Design the fixed half of a compressor's belt guard. It stands on the subframe round both pulleys and keeps hands out from behind, above and the ends. Pulleys and belts are fitted after it, from the door side.

Datum: lower edge of its back, at mid-length; x toward the door, y to the rear, z up.

- Air end's seal cover passes through the back: radius 56.3 mm about (y -180, z 80) and 50.3 mm about (y -243, z 80), joined by tangents.
- Motor shaft: 38 mm, key 3 mm proud, z = 144, moving from y = 170 to 215. The motor's face, 45 mm in radius, is 8 mm behind the back; from 50 mm radius outward the end shield lies 20 mm or more behind it.
- Motor pulley: radius 92.8 mm.
- Subframe: M6 threads at x = 42, y = ±270.
- Removable cover: inner face at x = 84, lip at z = 255, M6 screws down at x = 69, y = ±270.
- Motor cable, 13 mm, along the roof at x = 37, held at y = -60, -170 and -280.

Dusty room; 400 a year.

Because the pulleys come later, the back only has to pass a bare shaft and the seal cover, and its openings can stay small.

- **One tray of 1.5 mm galvanised sheet.** It is laser cut and folded, with relieved corners, and needs no paint.
- **Length 628 mm.** With the motor fully back, its pulley reaches y = 308 and the inner face is at 312.5. At the other end the seal cover's opening reaches -298.
- **Depth 81 mm.** The edge stops 3 mm short of the cover, so the cover seats on the subframe and the roof, not on this edge.
- **Shaft slot 99 x 54 mm.** It follows the full 45 mm of travel with 5 mm round the key. The motor's face stands close behind it, but reaches only 45 mm from the shaft's axis. With the motor fully back, the slot's front end is 72 mm from that axis, so without a further plate 27 mm of it lies open and a finger gets in to the turning pulley. The motor slide's designer is asked for that plate, which moves with the motor between its face and the back: 1.5 mm sheet, 185 mm wide, from the slide up to z = 192, with a 54 mm hole round the shaft. It is screwed to the slide's edge, 16 mm behind the back, after the motor and before this guard are fitted; below z = 90 it steps forward, to stand 5 mm from the back. Over the whole travel it laps the slot's ends by 185 / 2 - 72 = 20.5 mm, and its long sides by more. Even pressed against the motor's face it leaves a gap of only 8 - 1.5 = 6.5 mm, and behind a slot of up to 8 mm ISO 13857 asks for 20 mm to anything that turns. The machine must not run without this plate.
- **Seal cover's opening.** It follows the cover's outline with nearly 5 mm of air.
- **Roof.** Two holes take clinch nuts for the cover's screws. Three pairs of slots leave 10 mm bars for the cable's ties.

The model, in CadQuery:

```python
"""Guard case. It stands round both pulleys, open toward the door; the seal cover passes through its back, and the motor's shaft travels in the slot."""

from math import pi, sqrt
import cadquery as cq

SIDES = (1, -1)
CLEAR = {4: 4.5, 6: 6.6, 8: 9, 10: 11, 12: 14}
CLINCH_HOLE = {4: 5.4, 6: 8.7}
PANEL_T = 1.5
DECK_Z = 720
MOUNT_H = 40
SUB_W = 580
SUB_T = 5
SUB_Z = DECK_Z + MOUNT_H + SUB_T
AIR_END_H = 80
AIR_END = cq.Vector(50, 470, SUB_Z + AIR_END_H)  # the male rotor's axis at the discharge face
BELT_L = 1232
MOTOR_PULLEY_D = 180
ROTOR_PULLEY_D = 125
BELT_SPAN = BELT_L / 4 - pi * (MOTOR_PULLEY_D + ROTOR_PULLEY_D) / 8
BELT_CENTRES = BELT_SPAN + sqrt(BELT_SPAN**2 - (MOTOR_PULLEY_D - ROTOR_PULLEY_D) ** 2 / 8)
SLIDE_T = 12
SLIDE_TRAVEL = (-20, 25)
MOTOR_H = 132
MOTOR_SHAFT_D = 38
BELT_RISE = SLIDE_T + MOTOR_H - AIR_END_H
MOTOR = cq.Vector(200, AIR_END.y + sqrt(BELT_CENTRES**2 - BELT_RISE**2), AIR_END.z + BELT_RISE)  # the shaft's shoulder
GUARD, GUARD_L, GUARD_H, GUARD_LIP, GUARD_GAP = cq.Vector(206, 650, SUB_Z), 628, 255, 30, 5  # GUARD: the middle of its back's lower edge
GUARD_D = SUB_W / 2 - GUARD.x
GUARD_SCREW_Y = 270
KEY_RISE = 3
GUARD_FLOOR_SCREWS, GUARD_ROOF_SCREWS = ([(x, s * GUARD_SCREW_Y) for s in SIDES]
                                         for x in (GUARD_D / 2, GUARD_D - GUARD_LIP / 2))
CENTRES = 63
MALE_LOBES = 4
FEMALE_LOBES = 5
MALE_PITCH_R = CENTRES * MALE_LOBES / (MALE_LOBES + FEMALE_LOBES)
FEMALE_PITCH_R = CENTRES - MALE_PITCH_R
ADDENDUM = 14.5
DEDENDUM = 1.5
COVER_R = 56
TWIN_STEP = (MALE_PITCH_R + ADDENDUM) - (FEMALE_PITCH_R + DEDENDUM)  # each radius is this much less about the female axis
GUARD_TIES = [(37, -60 - 110 * k) for k in range(3)]


def folded(span, depth, t, plane, length):
    """A bent sheet with two flanges toward +x, centred on the plane; its inside radius is t."""
    r = 2 * t  # outside radius
    return (
        cq.Workplane(plane, origin=(0, 0, GUARD_H / 2))
        .moveTo(-span / 2, depth)
        .lineTo(-span / 2, r)
        .tangentArcPoint((r, -r))
        .lineTo(span / 2 - r, 0)
        .tangentArcPoint((r, r))
        .lineTo(span / 2, depth)
        .lineTo(span / 2 - t, depth)
        .lineTo(span / 2 - t, r)
        .tangentArcPoint((-t, -t))
        .lineTo(-span / 2 + r, t)
        .tangentArcPoint((-t, t))
        .lineTo(-span / 2 + t, depth)
        .close()
        .extrude(length / 2, both=True)
    )


def air_end_opening(r, y, z, t):
    """Circles about both rotor axes, and their common tangents."""
    r1 = r - TWIN_STEP
    c = -TWIN_STEP / CENTRES  # cosine of the tangent points' angle
    s = sqrt(1 - c**2)
    return (
        cq.Workplane("YZ", origin=(0, y, z))
        .moveTo(r * c, -r * s)
        .threePointArc((r, 0), (r * c, r * s))
        .lineTo(-CENTRES + r1 * c, r1 * s)
        .threePointArc((-CENTRES - r1, 0), (-CENTRES + r1 * c, -r1 * s))
        .close()
        .extrude(t)
    )


air_end, motor = AIR_END - GUARD, MOTOR - GUARD

# A sheet with four flanges and relieved corners
depth, relief = GUARD_D - 2 * PANEL_T, 4 * PANEL_T
case = folded(GUARD_L, depth, PANEL_T, "YX", GUARD_H - relief).union(
    folded(GUARD_H, depth, PANEL_T, "ZX", GUARD_L - relief)
)

# Openings in the back; a plate on the motor slide has to cover what the shaft leaves open of its slot
shaft_slot_w = MOTOR_SHAFT_D + 2 * (GUARD_GAP + KEY_RISE)
shaft_slot = (
    cq.Workplane("YZ", origin=(0, motor.y + sum(SLIDE_TRAVEL) / 2, motor.z))
    .slot2D(SLIDE_TRAVEL[1] - SLIDE_TRAVEL[0] + shaft_slot_w, shaft_slot_w)
    .extrude(PANEL_T)
)
case = case.cut(air_end_opening(COVER_R + GUARD_GAP, air_end.y, air_end.z, PANEL_T)).cut(shaft_slot)

# Screw holes in the floor and the roof
floor_holes = cq.Workplane("XY").pushPoints(GUARD_FLOOR_SCREWS).circle((CLEAR[6] + 1) / 2).extrude(PANEL_T)
roof = cq.Workplane("XY", origin=(0, 0, GUARD_H))
roof_holes = roof.pushPoints(GUARD_ROOF_SCREWS).circle(CLINCH_HOLE[6] / 2).extrude(-PANEL_T)

# Pairs of slots; a cable tie goes round the bar between them.
tie_slots = (
    cq.Workplane("XY", origin=(0, 0, GUARD_H))
    .pushPoints([(x + s * 7.5, y) for x, y in GUARD_TIES for s in SIDES])
    .rect(5, 12)
    .extrude(-PANEL_T)
    .edges("|Z")
    .fillet(2)
)

result = case.cut(floor_holes).cut(roof_holes).cut(tie_slots)
```
